- Takes the pull of electrode leads and dosing lines on a moving laboratory arm, and carries a wire guide above them.
- Datum: top of the arm, on the axis of its hanging rod. y runs back along the arm, z up, mm.
- The arm is 15 wide and starts at y -8. Two M3 screws rise from it at y 9 and 45, reaching about 6 above the datum.
- The four lines form a bundle 7.5 across and cross the arm at y 28, z 11, in a split rubber grommet that needs an 11 mm seat, 10 long.
- Leads already carry plugs, so they are laid in, not threaded.
- A separate cap, 28 long with its own half seat, closes from above with M3 screws at y 19 and 37.
- The guide's 4 mm wire stem stands upright at y 0, held over its lowest 12 mm, with its foot at z 10. It must not turn.
- Drips of rinse liquid. 150 a year.

Laying the leads in means the seat must open, so this piece is the lower half of the clamp, with a tall front for the guide. It is a milled bar of 6061-T6, 10 x 58 x 22 mm, anodised.

The 11 mm seat is drilled through the full block first. Then everything behind y 13 is milled down to z 11, the middle of the hole. That leaves a true half-round, and the 28 mm cap lands on the flat step with 1 mm to spare in front.

The front keeps its 22 mm, so the wire stem gets a 4.1 mm hole 12 mm deep. An M3 set screw from the front, halfway down that hole, stops it from turning.

The arm's screws enter threads 7.5 mm deep. Behind the step the block is only 11 mm high, so they stay blind. The cap's threads sit between them, at least 8 mm away.

The model, in CadQuery:

```python
"""Lead clamp. Its front carries the wire guide; the cap sits on the step behind."""

import cadquery as cq

PITCH = {3: 0.5, 4: 0.7, 5: 0.8, 6: 1, 8: 1.25}
ARM_NOSE = 8
LEAD_CLAMP, LEAD_HOLE, LEAD_BUSH, LEAD_SCREWS = (10, 58, 22), (28, 11), (11, 7, 13), (9, 45)
LEAD_STEP = 13
LEAD_CAP_HOLES = 18
GUIDE_WIRE = 4
GUIDE_SEAT = 12


def tapped(body, points, size, depth):
    """Blind threads, drilled three pitches deeper."""
    drill = round(size - PITCH[size], 1)
    return (
        body.copyWorkplane(cq.Workplane("XY"))
        .pushPoints(points)
        .circle(size / 2)
        .cutBlind(depth)
        .copyWorkplane(cq.Workplane("XY"))
        .pushPoints(points)
        .circle(drill / 2)
        .cutBlind(depth + 3 * PITCH[size])
    )


step = True

width, length, height = LEAD_CLAMP
part = (
    cq.Workplane("XY", origin=(0, -ARM_NOSE, 0))
    .box(width, length, height, centered=(True, False, False))
    .edges("|Z")
    .fillet(1.5)
    .copyWorkplane(cq.Workplane("YZ", origin=(width / 2, *LEAD_HOLE)))
    .hole(LEAD_BUSH[0])
    .copyWorkplane(cq.Workplane("XY", origin=(0, 0, height)))
    .hole(GUIDE_WIRE + 0.1, GUIDE_SEAT)
)
part = tapped(part, [(0, y) for y in LEAD_SCREWS], 3, 7.5)
part = part.copyWorkplane(
    cq.Workplane("XZ", origin=(0, -ARM_NOSE, height - GUIDE_SEAT / 2))
).hole(3, ARM_NOSE)

if step:
    hole_y, hole_z = LEAD_HOLE
    part = part.cut(
        cq.Workplane("XY", origin=(0, LEAD_STEP, hole_z)).box(
            2 * width, length - LEAD_STEP, height - hole_z, centered=(True, False, False)
        )
    )
    part = (
        part.copyWorkplane(cq.Workplane("XY", origin=(0, hole_y, hole_z)))
        .pushPoints([(0, y * LEAD_CAP_HOLES / 2) for y in (-1, 1)])
        .hole(3)
    )

result = part
```
